A photometer splits one light beam into eight colours. This part holds its optics in line.

Datum: the beam runs along +x; x = 0 is the first splitter's centre.

- Eight glass splitter cubes, 8 mm, at x = 0, 10 ... 70, centred on the beam. Each sends one colour toward +y; the rest passes on.
- A lens tube of 11.94 mm diameter ends at x = -9, on the beam.
- A filter carrier, 81 x 11.4 x 5.8 mm with 2.6 mm corners, covers the cubes from y 4.2 to 10, centred at x 35.
- A circuit board closes the +y side at y = 10; M3 screws at x -6 and 75, z ±8.2.
- Two posts below, tops at z = -12, x 14 and 54, y -10, with 8 x 2 mm spigots and M4 threads.
- Foam insulation ends at x = -14; a cover lies at z = 21.
- An upright rinse well, 22 mm in diameter, stands at x 49, y -28 and reaches up through the cover.
- Stray light must be absorbed. Loads: own weight. 400 yearly.

Eight cubes have to share one line, so their seats should come from one clamping. I mill the block from aluminium 6061-T6 with all seats open toward +y, and anodise it black against stray light.

Each seat is 8.1 mm along the beam, with 1.9 mm walls between neighbours. A cube can turn by 0.1 / 8 = 0.0125 rad; its reflected ray then moves 0.25 mm over the 10 mm to the board. Across the beam the seat is 11.6 mm long, with 1.5 mm corners, cut with a 3 mm cutter. Its sides are thus straight for 8.6 mm, and a sharp-edged cube has its full 0.05 mm a side, and the turn reckoned above. Each cube has to be bonded within 0.3 mm of the middle of its seat, to stay clear of the corners. Corners of 2.2 mm would leave even a centred cube only 0.013 mm a side, which milling and anodising can use up.

A slot 5 mm high passes through the walls for the beam. The material left above and below it shades only the top and bottom 1.5 mm of each cube from the next; the middle 5 mm stays open, and there each channel relies on its own filter against its neighbours' light.

The filter carrier's pocket, 81.2 x 11.6 mm, lies over the seats. A 12 mm seat, 4 mm deep, takes the lens tube. Recesses for the posts' spigots place the block, and two M4 screws pass through its full 24 mm height.

The part in build123d (millimetres):

```python
"""Detector block. y and z are the brief's; x = 0 lies 110 mm before the first splitter's centre, so the brief's x is this x less 110."""

import math
from functools import cache
from build123d import *

THREAD_PITCH = {2: 0.4, 2.5: 0.45, 3: 0.5, 4: 0.7, 5: 0.8, 6: 1, 6.35: 0.907, 10: 0.75, 25: 1}
REACTION_Z = 184
INSULATOR_L = 60
TROUGH_Z = REACTION_Z + INSULATOR_L
BEAM_Z = 256
SPIGOT_D, SPIGOT_H = 8, 2  # of the two posts below the block
DETECTOR_X, DETECTOR_POSTS, CHANNEL_X = (97, 189), ((124, -10), (164, -10)), [110 + 10 * k for k in range(8)]
DETECTOR_SCREWS = [(z, x) for z in (-8.2, 8.2) for x in (104, 185)]
CUBE = 8
DETECTOR_BACK = 10
FILTER_PLATE = (11.4, 81)
FILTER_PLATE_Y = 4.2
CUT = Mode.SUBTRACT
CENTRE = ((0, 0),)


def outline(points, plane=Plane.XY):
    """A closed sketch through (u, v) or (u, v, corner radius)."""
    with BuildSketch(plane) as sketch:
        with BuildLine():
            Polyline(*[p[:2] for p in points], close=True)
        make_face()
        for p in points:
            if len(p) > 2:
                fillet(sketch.vertices().sort_by_distance((*p[:2], 0))[0], p[2])
    return sketch.sketch


def pattern(draw, spots, plane):
    with BuildSketch(plane) as sketch:
        with Locations(*spots):
            draw()
    return sketch.sketch


def pads(draw, spots, start, end, plane=Plane.XY, mode=Mode.ADD, taper=0):
    """A shape at each spot of the plane, extruded from start to end along its normal."""
    extrude(pattern(draw, spots, plane.offset(start)), abs(end - start), dir=plane.z_dir * math.copysign(1, end - start), taper=taper, mode=mode)


def prism(points, start, end, plane=Plane.XY, mode=Mode.ADD):
    extrude(outline(points, plane.offset(start)), end - start, dir=plane.z_dir, mode=mode)


def block(x, y, z, mode=Mode.ADD, r=0):
    prism([(u, v, r) if r else (u, v) for u, v in ((x[0], y[0]), (x[1], y[0]), (x[1], y[1]), (x[0], y[1]))], *z, mode=mode)


def drill(d, start, end, spots=CENTRE, plane=Plane.XY):
    pads(lambda: Circle(d / 2), spots, start, end, plane, CUT)


def tap(d, start, end, spots=CENTRE, plane=Plane.XY):
    """Blind threads from start to end; the core drill goes four pitches further."""
    pitch = THREAD_PITCH[d]
    drill(d, start, end, spots, plane)
    drill(round(d - pitch, 2 if d < 3 else 1), end, end + math.copysign(4 * pitch, end - start), spots, plane)


def drilled_seat(d, start, end, spot, plane):
    """A drilled seat with its 118 degree point."""
    drill(d, start, end, [spot], plane)
    pads(lambda: Circle(d / 2), [spot], end, end + math.copysign(0.29 * d, end - start), plane, CUT, 59)


def windows(size, r, start, end, spots=CENTRE, plane=Plane.XY):
    pads(lambda: RectangleRounded(*size, r), spots, start, end, plane, CUT)


def spigot_seats(spots, face, way):
    for spot in spots:
        drilled_seat(SPIGOT_D, face, face + way * (SPIGOT_H + 0.2), spot, Plane.XY)


CHANNELS, CHANNEL_MIDDLE = [(0, x) for x in CHANNEL_X], [(0, sum(CHANNEL_X) / len(CHANNEL_X))]


@cache
def make_detector_block():  # about the beam; each cube has its own seat
    with BuildPart() as part:
        block(DETECTOR_X, (-16, DETECTOR_BACK), (TROUGH_Z - BEAM_Z, BEAM_Z - TROUGH_Z))
        windows([size + 0.2 for size in FILTER_PLATE], 2.6, FILTER_PLATE_Y, DETECTOR_BACK, CHANNEL_MIDDLE, Plane.ZX)
        windows((FILTER_PLATE[0] + 0.2, CUBE + 0.1), 1.5, -CUBE / 2, FILTER_PLATE_Y, CHANNELS, Plane.ZX)  # the corners clear a sharp-edged cube
        block((CHANNEL_X[0], CHANNEL_X[-1]), (-CUBE / 2, FILTER_PLATE_Y), (-2.5, 2.5), CUT)
        drilled_seat(12, DETECTOR_X[0], DETECTOR_X[0] + 4, (0, 0), Plane.YZ)
        drill(5.5, DETECTOR_X[0], CHANNEL_X[0], plane=Plane.YZ)
        drill(4.5, -12, 12, DETECTOR_POSTS)
        spigot_seats(DETECTOR_POSTS, TROUGH_Z - BEAM_Z, 1)
        tap(3, DETECTOR_BACK, 3, DETECTOR_SCREWS, Plane.ZX)
    return part.part


result = make_detector_block()
```
